In a wire feeder, a small roller presses solder wire against a driven wheel with 20 N. Design the lever that carries the roller. Datum: the roller's axis, on the floor that the lever slides on.

- Pivot: a shoulder screw, 3.98 in diameter and 8.1 under its head, at y 25.
- Roller: a 3 × 10 × 5 track roller on top, held by an M3 × 12 screw through its 5.5 hub.
- Spring: 5 in outer diameter, round an M3 screw that crosses at y −24, 3 above the floor. It pushes towards the wire, which is on the +x side.
- The feeder's body has bars with faces at y 31 and −31, 17 high.

The operator opens the lever with a thumb to thread wire, from above the bars. Wire is 0.4 to 1.6 thick; the roller is at rest on 0.8 wire. Opening should end at a stop soon after the thickest wire fits. 300 a year.

The spring acts 49 from the pivot and the roller 25, so 20 N on the wire takes only 20 × 25 / 49 = 10 N of spring, and about as much from the thumb.

The lever is milled on its side from 6061-T6: an 8 × 8 bar with 0.1 of play under the pivot's head. A tab 4 thick rises to 32 at the long end, 15 above the bars, where a thumb finds it. It is on the side away from the wire.

The stop costs nothing. The short end lies 0.2 from the bar, and after 3° its corner touches. The roller has then moved 25 × sin 3° = 1.3, which passes wire up to 2.1.

The pivot hole is reamed to 4.05 for free turning. The roller's screw has an M3 thread through the bar. The spring's screw passes through a 3.9 hole, with room for the lever's swing, and the spring bears on the face round it.

CAD program (CadQuery, mm):

```python
"""Pinch lever. A thumb tab stands 15 proud of the body's bars. Its short end meets a bar when it is open for the thickest wire."""

import cadquery as cq

FEEDER_BAR = (31, 41)
LEVER_W = 8
LEVER_PIVOT = 25
LEVER_SPRING = -24
PINCH_Z = 3
THUMB_TAB_H = 32

end = FEEDER_BAR[0] - 0.2

thumb_tab = (
    cq.Workplane("YZ")
    .polyline([(-29, 0), (end, 0), (end, LEVER_W), (-15, LEVER_W), (-15, THUMB_TAB_H), (-29, THUMB_TAB_H)])
    .close()
    .extrude(-LEVER_W / 2)
    .edges(cq.selectors.NearestToPointSelector((-LEVER_W / 4, -15, LEVER_W)))
    .fillet(5.5)
    .faces(">Z")
    .edges("|X")
    .fillet(4)
)

result = (
    cq.Workplane("XY", origin=(0, -29, 0))
    .box(LEVER_W, end + 29, LEVER_W, centered=(True, False, False))
    .union(thumb_tab)
    .faces("<Z")
    .workplane(origin=(0, LEVER_PIVOT, 0))
    .hole(4.05)
    .faces("<Z")
    .workplane(origin=(0, 0, 0))
    .hole(3)
    .faces("<X")
    .workplane(origin=(-LEVER_W / 2, LEVER_SPRING, PINCH_Z))
    .hole(3.9)
)
```
